- Holds a low-profile PCIe network card to the chassis and frames its two ports. 10,000 a year.
- Datum: x back from the bracket's outer face, y up from the card's finger edge, z out of the component face.
- Standard low-profile outline, 79.2 x 18.42 mm, lower tip at y -11; top flange slotted for the chassis screw at x -6.6, z 12.8.
- Board: 1.57 thick, behind z 0, from x 7, y 4.5 to 68.9. Holes of 3.2 for M3 screws from the component side at x 11.8, y 7.1 and 66.1.
- Port cage pins stick out behind the board from x 8.9 on, between y 18 and 62.5.
- Ports centred at y 27.8 and 52.8, z 4.9. Spring fingers round them need conducting edges 20 mm apart across and 10.15 in height.
- Lenses of 1.9 diameter at z 11, 2.8 and 7 mm above each port's centre in y.
- A cable may pull with 90 N. Warm air should escape where room remains.

The outline is the standard's, so the work lies in the openings and the fixing. I use 0.86 mm steel from a progressive die, nickel-plated so that the window edges stay conductive.

A web folds behind the board. It reaches back to x 15.2 only in two lobes round the screws; between them it stops at x 7.5, clear of the cage pins. Bare sheet would give an M3 screw under two turns, so 1 mm drawn collars bring the thread to 1.86 mm, nearly four turns.

The 2.2 mm lens holes reach down to z 9.9, just past the window's top edge at 9.975. A 1.4 mm neck joins each hole to the window and avoids a sliver.

Six hexagonal vents, 3.9 mm across flats, fill the space below the ports. The last row is cut off at y 16.1. Whole hexagons would leave 0.75 mm to the port window, less than the sheet's thickness; cut off, they leave 1.7 mm.

CAD program (CadQuery, mm):

```python
"""Bracket."""

from math import cos, radians, tan
import cadquery as cq

CARD_H = 68.9
BOARD_T = 1.57
TAB_Y = 4.5
MOUNTS = [(11.8, 7.1), (11.8, 66.1)]
PORTS = [27.8, 52.8]
BORE_H = 8.8
CAGE_T = 0.25
CAGE_LIFT = 0.25
FLOOR_Z = CAGE_LIFT + CAGE_T / 2
ROOF_Z = FLOOR_Z + BORE_H + CAGE_T
LENS_YS = [2.8, 7]
LENS_Z = 11
BRACKET_T, BRACKET_R, BRACKET_L, BRACKET_W, BRACKET_Z = 0.86, 0.5, 79.2, 18.42, 6
TIP_Y = -11
TOP_Y = TIP_Y + BRACKET_L
TONGUE_W, TONGUE_L, TONGUE_KINK, TONGUE_ANGLE, TONGUE_R = 10.19, 7.4, 4.6, 5, 2
FLANGE_L, FLANGE_SHIFT, FORK_X, FORK_Z, FORK_W = 11.4, 2.54, -6.6, 12.8, 4.4
DIMPLE_X, DIMPLE_Z, DIMPLE_D, DIMPLE_H = -8.3, 2, 1.6, 0.8
WEB_X, WEB_Y1, RELIEF = 7.5, 67, 1
LOBE_W, LOBE_X, COLLAR_H = 5.6, 15.2, 1
PORT_W, PORT_H, PORT_Z, LENS_HOLE, LENS_NECK = 20, 10.15, (FLOOR_Z + ROOF_Z) / 2, 2.2, 1.4
VENT_AF, VENT_PITCH, VENT_ROW, VENT_Y, VENT_Z, VENT_TOP = 3.9, 4.9, 4.25, 6.3, 1.9, 16.1
VENTS = [(VENT_Y + row * VENT_ROW, VENT_Z + (k + row % 2 / 2) * VENT_PITCH) for row in range(3) for k in range(2)]


def rounded(corners):
    """A face from corners (x, y) or (x, y, radius)."""
    points = [c[:2] for c in corners]
    face = cq.Sketch().polygon(points + points[:1])
    for c in corners:
        if len(c) > 2 and c[2] > 0:
            face = face.vertices(cq.selectors.NearestToPointSelector((c[0], c[1], 0))).fillet(c[2]).reset()
    return face


def folded(line, thickness):
    """The section of a bent strip, from its middle line: an end, bends (x, y, inside radius), an end."""
    points = [cq.Vector(c[0], c[1]) for c in line]
    runs = [(b - a).normalized() for a, b in zip(points, points[1:])]
    left, right = [], []
    for i, point in enumerate(points):
        before, after = runs[max(i - 1, 0)], runs[min(i, len(runs) - 1)]
        along = (before + after) * (thickness / 2 / (1 + before.dot(after)))
        if 0 < i < len(points) - 1:
            inside, outside = line[i][2], line[i][2] + thickness
        else:
            inside, outside = 0, 0
        turns_left = before.cross(after).z > 0
        left.append((point.x - along.y, point.y + along.x, inside if turns_left else outside))
        right.append((point.x + along.y, point.y - along.x, outside if turns_left else inside))
    return rounded(left + right[::-1])


def span(x0, x1, y0, y1):
    return rounded([(x0, y0), (x1, y0), (x1, y1), (x0, y1)])


BACK_Z, FRONT_Z = BRACKET_Z - BRACKET_W / 2, BRACKET_Z + BRACKET_W / 2
FLANGE_Z0, FLANGE_Z1 = BACK_Z + FLANGE_SHIFT, FRONT_Z + FLANGE_SHIFT
TONGUE_Z0, TONGUE_Z1 = BRACKET_Z - TONGUE_W / 2, BRACKET_Z + TONGUE_W / 2
NECK_Y = TIP_Y + TONGUE_L
HIP_Y = NECK_Y + (BRACKET_W - TONGUE_W) / 2
KINK_Y = TIP_Y + TONGUE_KINK
FACE_BACK = [(NECK_Y, TONGUE_Z0), (HIP_Y, BACK_Z), (TAB_Y - RELIEF, BACK_Z, 0.8), (TAB_Y - RELIEF, FLANGE_Z0), (TAB_Y, FLANGE_Z0)]
FACE_FRONT = [(HIP_Y, FRONT_Z), (NECK_Y, TONGUE_Z1)]
FLANGE = [(-FLANGE_L, FLANGE_Z0, 0.5), (-FLANGE_L, FLANGE_Z1 - 1), (1 - FLANGE_L, FLANGE_Z1), (FORK_X - FORK_W / 2, FLANGE_Z1),
          (FORK_X - FORK_W / 2, FORK_Z - FORK_W / 2, 2.1), (FORK_X + FORK_W / 2, FORK_Z - FORK_W / 2, 2.1), (FORK_X + FORK_W / 2, FLANGE_Z1),
          (-1.4, FLANGE_Z1, 1.5), (-1.4, FRONT_Z)]
WEB = [(LOBE_X, TAB_Y, 1.5), (LOBE_X, TAB_Y + LOBE_W, 1.5), (WEB_X, TAB_Y + LOBE_W, 0.5), (WEB_X, CARD_H - LOBE_W, 0.5),
       (LOBE_X, CARD_H - LOBE_W, 1.5), (LOBE_X, CARD_H, 1.5), (WEB_X, CARD_H, 1), (WEB_X, WEB_Y1)]
MID_X, BEND_X = BRACKET_T / 2, BRACKET_T + BRACKET_R
BRACKET_LINE = [(MID_X - TONGUE_KINK * tan(radians(TONGUE_ANGLE)), TIP_Y), (MID_X, KINK_Y, 1), (MID_X, TOP_Y + MID_X, BRACKET_R), (-FLANGE_L, TOP_Y + MID_X)]
WEB_LINE = [(MID_X, FLANGE_Z0), (MID_X, -BOARD_T - MID_X, BRACKET_R), (LOBE_X, -BOARD_T - MID_X)]

strip = cq.Workplane("XY", origin=(0, 0, BACK_Z)).placeSketch(folded(BRACKET_LINE, BRACKET_T)).extrude(FLANGE_Z1 - BACK_Z)
outline = (
    cq.Workplane("YZ")
    .placeSketch(rounded([(TIP_Y, TONGUE_Z0, TONGUE_R), *FACE_BACK, (CARD_H + 1, FLANGE_Z0), (CARD_H + 1, FLANGE_Z1), (TOP_Y, FLANGE_Z1), (TOP_Y, FRONT_Z),
                          *FACE_FRONT, (TIP_Y, TONGUE_Z1, TONGUE_R)]))
    .extrude(FLANGE_L, both=True)
)
bracket = strip.intersect(outline)

top = cq.Workplane("XZ", origin=(0, TOP_Y, 0))
flange = top.placeSketch(rounded([(BEND_X, FLANGE_Z0), *FLANGE, (BEND_X, FRONT_Z)])).extrude(-BRACKET_T)
waste = top.placeSketch(span(-FLANGE_L - 1, BEND_X, FLANGE_Z0, FLANGE_Z1)).extrude(-BRACKET_T).cut(flange)
bracket = bracket.cut(waste)

dimple, dent = [
    cq.Solid.makeCone(DIMPLE_D / 2 + DIMPLE_H, DIMPLE_D / 2, DIMPLE_H, cq.Vector(DIMPLE_X, y, DIMPLE_Z), cq.Vector(0, -1, 0))
    for y in (TOP_Y, TOP_Y + BRACKET_T)
]
bracket = bracket.union(cq.Workplane(obj=dimple)).cut(cq.Workplane(obj=dent))

fold = (
    cq.Workplane("XZ", origin=(0, TAB_Y, 0))
    .placeSketch(folded([*WEB_LINE[:2], (BEND_X + 1, WEB_LINE[2][1])], BRACKET_T))
    .extrude(TAB_Y - WEB_Y1)
)
board = cq.Workplane("XY", origin=(0, 0, -BOARD_T))
web = board.placeSketch(rounded([(BEND_X, TAB_Y), *WEB, (BEND_X, WEB_Y1)])).extrude(-BRACKET_T)
bracket = bracket.union(fold).union(web)

# drawn collars, tapped M3
collars = board.pushPoints(MOUNTS).circle((3 + BRACKET_T) / 2).extrude(-BRACKET_T - COLLAR_H)
taps = board.pushPoints(MOUNTS).circle(3 / 2).extrude(-BRACKET_T - COLLAR_H)
bracket = bracket.union(collars).cut(taps)

face = cq.Workplane("YZ")
vents = (
    face.pushPoints(VENTS)
    .polygon(6, VENT_AF / cos(radians(30)))
    .extrude(BRACKET_T)
    .intersect(face.placeSketch(span(TIP_Y, VENT_TOP, BACK_Z, FRONT_Z)).extrude(BRACKET_T))
)
ports = face.pushPoints([(y, PORT_Z) for y in PORTS]).rect(PORT_W, PORT_H).extrude(BRACKET_T)
lenses = [port + y for port in PORTS for y in LENS_YS]
lens_holes = face.pushPoints([(y, LENS_Z) for y in lenses]).circle(LENS_HOLE / 2).extrude(BRACKET_T)
lens_necks = face.pushPoints([(y, LENS_Z - LENS_HOLE / 2) for y in lenses]).rect(LENS_NECK, LENS_HOLE).extrude(BRACKET_T)
bracket = bracket.cut(vents).cut(ports).cut(lens_holes).cut(lens_necks)

result = bracket
```
